Under each foot of a 93 kg robot that carries 40 kg, four load cells measure the floor's push, and a plate has to join them to a glued-on rubber sole of the foot's outline. Measured from the ankle (x back), that outline runs from x -222 to 126 and is 108 mm wide at the toe, 131 at x -90 and 112 at the heel; the cells, 30 mm across with M5 threads, stand at x -180 and 91, 27 mm either side of the middle, and the foot's rim hangs 2.2 mm above their lower faces. One foot may take the full 1.3 kN, sometimes on a bar lying across the floor; keep the plate within 6 mm, as light as you can at the end of a swinging leg, for 60 a year.

The plate must spread the load to four points and weigh little. It is flat, so I cut it by laser from 4.76 mm aluminium 5052-H32, then drill and countersink it.

The outline matches the sole. A window of 210 x 50 mm between the cells saves about 0.13 kg, and stops 15 mm short of the cells' seats. Side strips at least 35 mm wide join toe and heel.

Stepping on a bar is the worst case. With the bar midway, the plate bends until the foot's rim lands on it after 2.2 mm, and the rim takes the rest. Over the 271 mm between the cells that bend means 6 x 70,000 x 4.76 x 2.24 / 271² = 61 MPa, well below the alloy's yield of about 190. The cells read low while the rim touches, which I accept.

A bar 50 mm in front of the heel cells is harder on the plate. The rim then lands beyond the bar, about 96 mm from those cells, and the strips carry the whole load: 1,300 x 50 x 46 / 96 = 31 N m, and about 6 N m more from the bend beyond the rim. On two strips of 35 mm (2 x 35 x 4.76² / 6 = 264 mm³) that makes 37,000 / 264 = 140 MPa, under the 160 MPa that the sheet is guaranteed to have. This sets the window's width: one of 76 mm would save 0.07 kg more, but its strips of 22 mm would see about 187 MPa, which is at the yield, and the plate might stay bent.

Four M5 countersunk screws go in from below. Their heads lie flush, so the rubber is glued to a flat face.

The part in CadQuery (millimetres):

```python
"""Sole plate."""

import cadquery as cq

ANKLE_Z = 100
FOOT_OUTLINE = [(-222, -54, 38), (-90, -66, 300), (126, -56, 30), (126, 56, 30), (-90, 66, 300), (-222, 54, 38)]
PLATE = 4.76
SOLE_T = 5
CELLS = ((-180, 27), (91, 27))
CLEAR = {3: 3.4, 4: 4.5, 5: 5.5, 6: 6.6, 8: 9}
FLAT_HEAD = 2.24

CELL_Z = -ANKLE_Z + SOLE_T + PLATE
CELL_SPOTS = [(x, side * y) for x, y in CELLS for side in (-1, 1)]
SCREW_D = 5

plate = (
    cq.Workplane("XY", origin=(0, 0, CELL_Z - PLATE))
    .polyline([(x, y) for x, y, _ in FOOT_OUTLINE])
    .close()
    .extrude(PLATE)
)
for x, y, r in FOOT_OUTLINE:
    corner = cq.selectors.NearestToPointSelector((x, y, CELL_Z - PLATE / 2))
    plate = plate.edges(corner).fillet(r)

# the strips beside it bear a step on a bar
window = (
    cq.Workplane("XY", origin=(-45, 0, CELL_Z - PLATE))
    .box(210, 50, PLATE, centered=(True, True, False))
    .edges("|Z")
    .fillet(20)
)
plate = plate.cut(window)

# Clearance holes, countersunk for flat heads
plate = (
    plate.faces("<Z")
    .workplane(origin=(0, 0, 0))
    .pushPoints(CELL_SPOTS)
    .cskHole(CLEAR[SCREW_D], FLAT_HEAD * SCREW_D, 90)
)

result = plate
```
